An M4 x 0.5 stainless screw, turned by a motor of at most 18 mN m, sets the height of a lens arm in a laser scanner, and this nut turns that rotation into 7 mm of travel. The arm is 7 mm thick, with a 6.6 mm hole on the screw's axis, and a spring presses it upward against the nut with up to 7 N; a 2.5 mm pin, 6 mm from the axis, stands 2 mm proud of the arm's top. The slide guides the arm, so the nut must not force the screw sideways, and the height has to hold with the motor off. There is 6.5 mm of room above the arm at its highest; 250 nuts a year, indoors at 15 to 30 °C.

The nut must drive the arm in height only, so it floats. Its 6 mm sleeve has 0.3 mm of play all round in the arm's hole, and an 18 mm flange rests on top, where the spring holds the arm against it. The nut can then centre itself on the screw.

A 3.1 mm hole in the flange fits over the pin and stops rotation with the same play. The pin carries at most 18/6 = 3 N. Its 0.6 mm of total play lets the nut turn 0.1 rad, which costs 0.1/2π × 0.5 = 0.008 mm of height on reversing.

Brass C360 turns cleanly and runs well on a stainless screw. The thread rises only 0.5/(π × 3.7) = 0.04, less than its friction, so it holds without current.

If the arm jams, the thrust is at most 2π × 18/0.5 = 226 N. The 1.5 mm flange takes that at its root with 226/(π × 6 × 1.5) = 8 MPa of shear.

CAD program (CadQuery, mm):

```python
"""Focus nut. M4 x 0.5. It floats in the arm and centres itself on the screw; the spring holds the arm up against its flange, and a pin keeps it from turning."""

import cadquery as cq

FOCUS_NUT, FOCUS_NUT_FLANGE, FOCUS_FLOAT, FOCUS_PIN, FOCUS_PIN_Y = (6, 5), (18, 1.5), 0.6, (2.5, 8), 6

nut = (
    cq.Workplane("XY")
    .circle(FOCUS_NUT_FLANGE[0] / 2)
    .extrude(FOCUS_NUT_FLANGE[1])
    .faces("<Z")
    .workplane()
    .circle(FOCUS_NUT[0] / 2)
    .extrude(FOCUS_NUT[1])
    .faces(">Z")
    .workplane(origin=(0, 0, 0))
    .hole(4)
    .pushPoints([(0, FOCUS_PIN_Y)])
    .hole(FOCUS_PIN[0] + FOCUS_FLOAT)
)

result = nut
```
